Inside a driverless forklift, the control units need a mount that a fitter can reach through one side door. x runs forward from the steering axis, y across (the door is on the negative side), z up from the floor.

It stands on the bay floor, z = 160, tapped M6 at x = 620 and 780, y = -112. Facing the door it carries:

- a computer, 2.8 kg, four M5 at 186 x 126 mm about x = 690, z = 310
- a 35 mm rail with 1.4 kg of units, M5 at x = 578 and 802, z = 520
- a circuit board, four M3 at 120 x 80 mm about x = 690, z = 700
- on its rear face instead, a cable clamp, M4 at x = 812, z = 745

The units need 160 mm of depth ahead of y = -140. Hydraulics begin at y = 70 behind. Room is x = 545 to 835, up to z = 780. Expect 1 g sideways. 60 a year.

Nobody can hold a nut behind this panel, so the units must screw in from the door side. That sets the thickness: 6 mm of steel gives an M5 thread more than its own diameter.

One S355 blank, lasered and tapped, is bent once into an L and zinc plated. The upright is 260 mm wide and ends at z = 770. The foot turns away from the door, to y = -88. The whole depth in front stays free for the units, and the two M6 screws remain clear of the bend.

The panel is held only at its foot. At 1 g sideways, its own 8 kg and the units bend it there with about 33 N m. Over a section of 1,560 mm³ that is 21 MPa, so it needs no ribs or upper brace.

Units, rail and board can be fitted and wired on the bench before the panel is lowered in.

The part in OpenSCAD (millimetres):

```openscad
// Control panel.

$fn = 96;

DECK_TOP = 160;
CLAMP_SCREW = 12;
PANEL_Y = -140;
PANEL_SPAN = [560, 820];
PANEL_TOP = 770;
PANEL_FEET = grid([620, 780], [-112]);
PANEL_FRONT = -88;
CONTROL_PANEL_T = 6;
PANEL_CLAMP = [800, 745];
BEND = 8;  // inside radius
BOARD = [690, 700];
BOARD_SCREWS = grid(pair(60), pair(40));
DIN_Z = 520;
DIN_SCREWS = [578, 802];
COMPUTER = [690, 310];
COMPUTER_SIZE = [200, 150];

function grid(us, vs) = [for (u = us, v = vs) [u, v]];

function pair(v) = [-v, v];

function corners(size) = grid(pair(size[0] / 2 - 7), pair(size[1] / 2 - 12));

function arc(c, r, from, to, steps = $fn / 4) =
    [for (i = [0 : steps]) let (a = from + (to - from) * i / steps) c + r * [cos(a), sin(a)]];

// For holes drawn in x and z: they run along y.
module side() {
    rotate([90, 0, 0]) children();
}

module holes(d, at = [[0, 0]]) {
    for (p = at) translate(p) cylinder(d = d, h = 1000, center = true);
}

// The section of the bent sheet, in y and z.
module folded() {
    centre = [PANEL_Y, DECK_TOP] + (BEND + CONTROL_PANEL_T) * [1, 1];
    polygon(concat(
        [[PANEL_Y, PANEL_TOP]],
        arc(centre, BEND + CONTROL_PANEL_T, 180, 270),
        [[PANEL_FRONT, DECK_TOP], [PANEL_FRONT, DECK_TOP + CONTROL_PANEL_T]],
        arc(centre, BEND, 270, 180),
        [[PANEL_Y + CONTROL_PANEL_T, PANEL_TOP]]
    ));
}

module panel() {
    difference() {
        translate([PANEL_SPAN[0], 0, 0])
            rotate([90, 0, 90])
                linear_extrude(PANEL_SPAN[1] - PANEL_SPAN[0]) folded();
        holes(7, PANEL_FEET);
        side() {
            holes(4, [[PANEL_CLAMP[0] + CLAMP_SCREW, PANEL_CLAMP[1]]]);
            holes(5, grid(DIN_SCREWS, [DIN_Z]));
            translate(COMPUTER) holes(5, corners(COMPUTER_SIZE));
            translate(BOARD) holes(3, BOARD_SCREWS);
        }
    }
}

panel();
```
